To set a rail cart's wheel square to the track, one of its bearing housings is pushed fore or aft by two M16 screws, one at each end of the housing's foot. Each screw needs a fixed thread. It hangs from a flat steel flange, with the screw's axis 38 mm below the flange and parallel to it. The foot's end is 30 mm from the nearest face that this part may have. A screw pushes with up to 10 kN during setting and is then held by a lock nut on the outer side. Rain and dirt reach the place. Yearly number: 160.

The part is a nut on a short arm, and the arm's bending settles its size. With 10 kN acting 38 mm below the weld, a block 60 mm wide and 20 mm thick sees 10,000 x 38 / (60 x 20² / 6) = 95 MPa. S235 carries that.

The same 20 mm gives the M16 thread 1.25 diameters of engagement, so no separate nut has to be welded on. The blank is laser cut, then drilled and tapped; the thread is masked when the frame is painted.

The block is 62 mm high. Its upper edge is straight and square, for a weld along the full 60 mm. Below the screw's axis 24 mm remain, and the two free corners are rounded to 12 mm. Both faces are flat, so the lock nut bears squarely.

The part in CadQuery (millimetres):

```python
"""Jack block. Its origin lies on the screw's axis, and Y points up to the flange, at y = 38."""

import cadquery as cq

THICK = 20
JACK_W = 60
JACK_H = 62
JACK_DOWN = 38

block = (
    cq.Workplane("XY", origin=(0, JACK_DOWN - JACK_H, 0))
    .box(JACK_W, JACK_H, THICK, centered=(True, False, False))
    .edges("|Z and <Y")
    .fillet(12)
    .faces(">Z")
    .workplane(origin=(0, 0, 0))
    .hole(16)
)

result = block
```
